We need the end walls of a breaker's L-shaped frame, 1,600 a year, half for each side. Its roof, rear wall and deck are folded steel sheet. Places are (y, z): back from the front cover's face and up from the frame's underside.

- Edges to close: roof top at z = 446; rear wall's back face at y = 210 down to z = 240, then sloping to (253, 105); pole deck's top at z = 85, ending at y = 535, where it folds down. The outside bend radius is 6 mm from roof to rear wall, and 10 mm at the deck's rear end. The cover's back face is at y = 1.5.
- Earth bar on the right: M12 at (70, 62) and (430, 62), with nuts of 14.8 mm pilot. The left side has one earth bolt, at (70, 62).
- Shutter roller, each side: M10 stud at (512, 68), nut pilot 12.5 mm.
- Webs inside are machined from outside once the frame is joined: a 20 mm reamer at (267, 45), 8 mm drills at (147, 30) and (147, 60).

The frame is also slung by its sides. The breaker may weigh 350 kg, and two slings may carry it all: 1.7 kN each. It is used indoors.

One flat plate can serve both sides if it carries every hole that either side needs, so there is no left and right part. It is laser cut from 4 mm S235, welded into the frame and powder coated with it, the earth points masked.

Its outline follows roof, sloping wall and deck, so that each of them can be welded along its end. The front edge stops at y = 4, clear of the cover.

Two 32 mm holes take the slings, at (165, 405) and (480, 48). The rear one has the least metal above it, 21 mm. There 1,700 / (2 x 21 x 4) gives 10 MPa in shear, so 4 mm is ample; 8 mm would add 3.8 kg a plate.

A 25 mm hole passes the reamer and two of 15 mm pass the drills. The webs can therefore be machined in line after welding, when the frame no longer moves.

CAD program (OpenSCAD, mm):

```openscad
// Side plate, lying flat: X is the frame's y, Y is its z, and Z is the plate's thickness.

$fn = 96;

WELD_NUT_PILOT = 12.5;  // DIN 929, M10
FRAME_BACK = 535;
BOX_H = 446;
SIDE_T = 4;
WALL_Y = 210;
KNEE_Z = 240;
DECK_Y = 253;
DECK_Z = 85;
SIDE_FRONT = 4;
LIFT_HOLE_D = 32;
LIFT_HOLES = [[165, 405], [480, 48]];
EARTH_HOLE_D = 15;
EARTHS = [[70, 62], [430, 62]];
SHUTTER = [512, 68];  // a track roller on each side lifts the cubicle's lever for the shutters and for the bail that locks the control plug
MAIN = [147, 140];
PIVOT = [267, 45];
END_DOWELS = [[MAIN[0], 60], [MAIN[0], 30]];
BORING_HOLE_D = 25;
DECK_R = 10;
WALL_R = 6;
eps = 0.1;

// Points of a rounded upper right corner, counterclockwise.
function rounded(corner, r) =
    let (n = $fn / 4)
    [for (i = [0 : n]) corner + r * [cos(90 * i / n) - 1, sin(90 * i / n) - 1]];

module outline() {
    polygon(concat(
        [[SIDE_FRONT, 0], [FRAME_BACK, 0]],
        rounded([FRAME_BACK, DECK_Z], DECK_R),
        [[DECK_Y, DECK_Z], [DECK_Y, DECK_Z + 20], [WALL_Y, KNEE_Z]],
        rounded([WALL_Y, BOX_H], WALL_R),
        [[SIDE_FRONT, BOX_H]]
    ));
}

// Holes right through, along Z.
module holes(d, places) {
    for (place = places)
        translate([place[0], place[1], -eps])
            cylinder(d = d, h = SIDE_T + 2 * eps);
}

difference() {
    linear_extrude(SIDE_T) outline();
    holes(LIFT_HOLE_D, LIFT_HOLES);
    holes(EARTH_HOLE_D, concat(EARTHS, END_DOWELS));
    holes(BORING_HOLE_D, [PIVOT]);  // drill and reamer reach the webs through here, and at the dowels
    holes(WELD_NUT_PILOT, [SHUTTER]);
}
```
